A gantry runs along a 5 m welded bed on size 30 rails (28 mm wide, M8 every 80 mm), with a 24 x 24 mm rack below, and this part is their seat on the bed's side face from one end, x = -2500, to x = 400, where a second bar continues it. From the joint of the two rails on the rail's centreline, the first M8 holes lie at x = ±40, the rack's back is 36 mm below with M6 holes 44 mm below (every 125 mm from x = -2187.5), and a buffer stop has two M12 at x = -2476, 18 mm above and below. The rack pulls 3.8 kN at peak, the stop takes 100 J, there is room from 70 mm below to 40 mm above the centreline, and 120 are needed a year.

Rail and rack must stay parallel over metres, so each gets a shoulder to lie against, and one rib gives both. It is 22 mm wide and 3.5 mm high: the rail stands on its upper flank and the rack bears against its lower one.

The part starts as sawn S235 flat, 101.6 x 22.2 mm, welded to the bed. After stress relief the seats are milled to 15.5 mm and the rib to 19 mm, so the cutter has 3 to 7 mm of stock in which to remove the bed's distortion.

The stop's M12 screws reach 15 mm into the pad, which sets the 15.5 mm. All threads are tapped in place: 36 M8, 21 M6 and two M12. The bar ends 400 mm past the rails' joint, so both rail ends lie on one unbroken seat.

The part in CadQuery (millimetres):

```python
"""X pad."""

import cadquery as cq

PAD_BAR = 22.225
PAD_T = 15.5
SHOULDER = 3.5
SIDES = (-1, 1)


def row(count, pitch, middle=0.0):
    return [middle + (k - (count - 1) / 2) * pitch for k in range(count)]


def pair(half, middle=0.0):
    return [middle - half, middle + half]


BED_L = 5000
GUIDE_30 = dict(w=28, h=26, pitch=80, screw=8, sink=(14, 12), block=(97.4, 60, 45), lift=6, holes=20, depth=10)


def holes_in(length, pitch):
    return row(int((length - 30) // pitch) + 1, pitch)


MODULE = 2
RACK = 24
RACK_HOLE_Y = 14
RACK_PITCH = 125
X_RAIL_L = 2460
X_PAD_W = 101.6
X_PAD_BELOW = 67
X_PAD_JOINT = 400
X_RAIL_HOLES = row(31, GUIDE_30["pitch"], 10)
X_PITCH_LINE, X_RACK_L = -58, 1500
X_RACK_XS, X_RACK_HOLES = row(3, X_RACK_L), holes_in(X_RACK_L, RACK_PITCH)
X_STOP_SCREW = (24, 18)


def grid(xs, ys):
    return [(x, y) for x in xs for y in ys]


def block(x0, x1, y0, y1, z0, z1):
    return cq.Workplane("XY").box(x1 - x0, y1 - y0, z1 - z0, centered=False).translate((x0, y0, z0))


def drilled(places, d, depth):
    """Round holes; one at a thread's major diameter is tapped right through."""
    return cq.Workplane("XY", origin=(0, 0, PAD_T)).pushPoints(places).circle(d / 2).extrude(-depth)


def x_pad(x0, x1):
    """The origin lies under the rails' joint."""
    return (
        block(-BED_L / 2, BED_L / 2, -X_PAD_BELOW, X_PAD_W - X_PAD_BELOW, 0, PAD_T)
        .union(block(-X_RAIL_L, X_RAIL_L, X_PITCH_LINE + RACK - MODULE, -GUIDE_30["w"] / 2, PAD_T, PAD_T + SHOULDER))
        .cut(drilled(grid([s * (X_RAIL_L / 2 + x) for s in SIDES for x in X_RAIL_HOLES], [0]), 8, PAD_T))
        .cut(drilled(grid(pair(BED_L / 2 - X_STOP_SCREW[0]), pair(X_STOP_SCREW[1])), 12, PAD_T))
        .cut(drilled(grid([rack + x for rack in X_RACK_XS for x in X_RACK_HOLES], [X_PITCH_LINE + RACK_HOLE_Y]), 6, PAD_T))
        .intersect(block(x0, x1, -X_PAD_W, X_PAD_W, 0, PAD_BAR))
    )


result = x_pad(-BED_L / 2, X_PAD_JOINT)
```
